Front half of a tilting camera housing in a drone's nose. Datum: middle of the tilt axis; x left, −y forward, z up. All in mm.
- Back half: meets at y 0, outline 22 x 20.6, corners 2.6. Two 1.4 x 5 screws come from it at (x, z) = (6.3, 4.4) and (−6.3, −4.4), after 1.1 of its wall.
- Camera module: body 8 x 8 from y −6 to −2.5; lens 7 across, forward to y −11.4. Horizon level within half a degree.
- Trim ring: 14.6 outside, 12.6 inside, 1.3 thick, its front at y −12.
- Right bearing: bore 5.6, from x −11.5 to −12.4. A 1.4 lead leaves through it.
- Left: a gear's diamond peg, 4.64 (z) x 3.64 (y), from x 11.25 to 8.3, is gripped between the halves.
- Tilts 90 degrees each way between cheeks at x ±11.4, with a wall 11.1 behind the axis.
- 30 N straight back on the lens end.
- 50,000 a year.

Splitting the housing through its tilt axis lets each half mould half of the hollow trunnion and half of the peg's seat, with no slides. It is ABS with 1.1 mm walls.

The seat is 0.04 mm smaller than the peg each way, so closing the halves squeezes it tight. The trunnion is 5.4 mm across with a 3.2 mm bore for the lead.

The lens sits in a 7.15 mm bore. Two ribs, 7 mm long and 8.04 mm apart, hold the module's square body: 0.04 / 7 rad is 0.3 degrees of tilt at most. Their tips flare to lead it in.

The barrel tapers to 16.6 mm at its front and ends in a 1.3 mm deep pocket for the trim ring, with a low boss to centre it. A push on the lens end runs down this cone into the housing and its bearings.

At either end of its travel this half reaches 10.3 mm back toward the wall, 0.8 mm clear of it. Two bosses take 3.9 mm of each screw.

The part in build123d (millimetres):

```python
"""Camera front."""

import functools
import math
from build123d import *

WALL = 1.1  # of all shells
SCREW_L = 5
PILOT_D = 1.1
BOSS_D = 3.2
CAMERA_FRONT = ((0, 22, 20.6, 2.6), (-3.2, 21.85, 20.4, 2.6), (-7.2, 19.6, 13.6, 2.6))
BARREL_D, BARREL_ROOT_D, BARREL_L = 16.6, 19.4, 12
BEZEL_D, BEZEL_BORE, BEZEL_H = 14.6, 12.6, 1.3
LENS_D, SENSOR_W, SENSOR_Y = 7, 8, (-6, -2.5)
SENSOR_RIB_L, SENSOR_RIB_H, SENSOR_PLAY = 7, 2.4, 0.04  # two ribs keep the horizon level
CAMERA_SCREWS = ((6.3, 4.4), (-6.3, -4.4))  # x, z
JOURNAL_D = 5.4
TRUNNION_BORE = 3.2
PEG, PEG_X = (2.3, 1.8), 8  # half diagonals of the seat for the gear's peg, along the parting and across it
SEAT_RUN_OUT = 0.1  # the peg's seat runs out through the drafted inner face of its block
COLLAR_T = 0.25
GEAR_X = 12.95


def slope(degrees):
    return math.tan(math.radians(degrees))


def block(xs, ys, zs, mode=Mode.ADD):
    with Locations((sum(xs) / 2, sum(ys) / 2, sum(zs) / 2)):
        Box(abs(xs[1] - xs[0]), abs(ys[1] - ys[0]), abs(zs[1] - zs[0]), mode=mode)


def peg_section(grip=0):
    """A diamond, so that the gear fits only with its teeth in time."""
    along, across = (half + grip for half in PEG)
    return [(along, 0), (0, across), (-along, 0), (0, -across)]


def camera_form(rows, inset, ruled):
    way = 1 if rows[-1][0] > 0 else -1
    with BuildPart() as form:
        for y, w, h, r in rows:
            share = y / rows[-1][0]
            with BuildSketch(Plane.XZ.offset(-(y - way * inset * share ** 2))):
                RectangleRounded(w - 2 * inset * (1 - 0.2 * share), h - 2 * inset * (1 - 0.45 * share ** 2), r - inset)
        loft(ruled=ruled)
    return form.part


def along_y(places, root, tip, d, mode=Mode.ADD, draft=0.5):
    """Bosses or holes of the camera halves, at places (x, z)."""
    way, length = math.copysign(1, tip - root), abs(tip - root)
    for x, z in places:
        plane = Plane((x, root, z), x_dir=(0, 0, 1), z_dir=(0, way, 0))
        add(Solid.make_cone(d / 2 + length * slope(draft), d / 2, length, plane) if draft else Solid.make_cylinder(d / 2, length, plane), mode=mode)


def gear_block(way):
    """Carries the seat of the gear, down to the wall."""
    sections = [Wire.make_rect(6 + g, JOURNAL_D + g, Plane((PEG_X + 3, y, 0), x_dir=(1, 0, 0), z_dir=(0, 1, 0))) for y, g in ((0, 0), (way * BARREL_L, 0.4))]
    return Solid.make_loft(sections, ruled=True)


def camera_hubs(way):
    """Half of the hollow trunnion on the right, and of the seat of the gear on the left."""
    side = CAMERA_FRONT[0][1] / 2
    with BuildPart() as hubs:
        for x0, x1, d in ((side - 0.8, side + COLLAR_T, JOURNAL_D + 2), (-side - COLLAR_T, -side + 0.8, JOURNAL_D + 2), (-GEAR_X, -side, JOURNAL_D)):
            with Locations(((x0 + x1) / 2, 0, 0)):
                Cylinder(d / 2, x1 - x0, rotation=(0, 90, 0))
        block((-15, 15), (0, -way * 9), (-9, 9), Mode.SUBTRACT)
    add(hubs.part)
    with Locations((-side, 0, 0)):
        Cylinder(TRUNNION_BORE / 2, 5, rotation=(0, 90, 0), mode=Mode.SUBTRACT)
    with BuildSketch(Plane((PEG_X - SEAT_RUN_OUT, 0, 0), x_dir=(0, 0, 1), z_dir=(1, 0, 0))) as seat:
        Polygon(*peg_section(), align=None)
    extrude(seat.sketch, 4, mode=Mode.SUBTRACT)


def barrel(inset):
    start = CAMERA_FRONT[1][0] / 2
    along_y([(0, 0)], start, -BARREL_L + inset + BEZEL_H * bool(inset), BARREL_D - 2 * inset, draft=math.degrees(math.atan((BARREL_ROOT_D - BARREL_D) / 2 / (BARREL_L + start))))


def sensor_ribs():
    """Above and below the sensor's square body, with a lead-in."""
    seat, tip, face = SENSOR_Y[0], SENSOR_Y[0] + SENSOR_RIB_H, (SENSOR_W + SENSOR_PLAY) / 2
    with BuildPart() as upper:
        for levels in (((-BARREL_L, LENS_D / 2 - 0.9), (seat, LENS_D / 2 - 0.8)), ((seat, face), (tip - 0.5, face), (tip, face + 0.35))):
            sections = []
            for y, low in levels:
                x, high = (size + (tip - y) * slope(0.6) for size in (SENSOR_RIB_L / 2, face + 0.95))
                sections.append(Wire.make_polygon([(-x, y, low), (x, y, low), (x, y, high), (-x, y, high)]))
            add(Solid.make_loft(sections, ruled=True))
    return [upper.part, upper.part.mirror(Plane.XY)]


@functools.cache
def make_camera_front():
    face = -BARREL_L + BEZEL_H
    with BuildPart() as room:
        add(camera_form(CAMERA_FRONT, WALL, True))
        barrel(WALL)
        add(gear_block(-1), mode=Mode.SUBTRACT)
        along_y(CAMERA_SCREWS, -BARREL_L, 0, BOSS_D - 0.3, Mode.SUBTRACT)
        along_y([(0, 0)], -BARREL_L, SENSOR_Y[0], LENS_D + 2.2, Mode.SUBTRACT)
        add(sensor_ribs(), mode=Mode.SUBTRACT)
    with BuildPart() as front:
        add(camera_form(CAMERA_FRONT, 0, True))
        barrel(0)
        chamfer(front.edges().group_by(Axis.Y)[0], 0.2)
        add(room.part, mode=Mode.SUBTRACT)
        camera_hubs(-1)
        along_y([(0, 0)], -BARREL_L - 1, face, BEZEL_D + 0.25, Mode.SUBTRACT)
        along_y([(0, 0)], face, -BARREL_L + 0.6, BEZEL_BORE - 0.5, draft=10)
        along_y([(0, 0)], SENSOR_Y[0], -BARREL_L, LENS_D + 0.15, Mode.SUBTRACT)
        along_y(CAMERA_SCREWS, 0, WALL - SCREW_L - 0.6, PILOT_D, Mode.SUBTRACT, 0)
    return front.part


result = make_camera_front()
```
